Many of a loader's joints have a 44.8 mm alloy steel pin held in two steel lugs, each 12 mm thick and rounded to a 55 mm radius about the pin. On its own, such a lug is too thin a seat. I need a reinforcement for the side where the pin is only supported; another part keeps it from turning. The lug's hole will be cut to suit.

The inner face of the lug must stay flush, because a bearing moves close beside it. Outside there's room for 35 mm. Take 100 kN on one lug at peak, square to the pin, in either direction. The pin doesn't turn in its seat, but it must slide out for service after years in mud. Eleven a year.

I give the pin a longer seat: a collar 28 mm high outside the lug, with a spigot that fills the lug's 12 mm and ends flush inside. Less the chamfers the bore is 38 mm long, so 100 kN presses with 100,000 / (38 × 44.8) = 59 MPa. In the bare lug it would be 186 MPa.

The spigot is 70 mm across and the collar 80. The 5 mm step sets the depth by itself, and outside the collar 15 mm of lug is left for the weld.

It's turned from S355 hollow bar, the same steel as the lugs, so it welds without preheating. The 45 mm bore is finished by line boring after welding, in line with the opposite lug; otherwise the pin would bind. The pin has 0.2 mm of play in it, and must be greased all over when it's fitted, or it would rust in and not slide out again. Chamfers at both ends guide it.

The part in FreeCAD (millimetres):

```python
"""Plain boss."""

import FreeCAD as App
import Part
from FreeCAD import Vector

BORE = 45
LUG_T = 12
BOSS_D = 80
BOSS_SPIGOT = 70
COLLAR = 28


def half_section(*points):
    """(radius, z) points, to revolve about z."""
    corners = [Vector(r, 0, z) for r, z in points]
    return Part.Face(Part.makePolygon(corners + corners[:1]))


def boss_section():
    """The spigot goes down through the lug, the collar stands on it."""
    r, s, R = BORE / 2, BOSS_SPIGOT / 2, BOSS_D / 2
    return half_section((r + 1, -LUG_T), (s - 1, -LUG_T), (s, 1 - LUG_T), (s, 0), (R, 0), (R, COLLAR - 2), (R - 2, COLLAR), (r + 1, COLLAR), (r, COLLAR - 1), (r, 1 - LUG_T))


result = boss_section().revolve(Vector(0, 0, 0), Vector(0, 0, 1), 360)
Part.show(result)
```
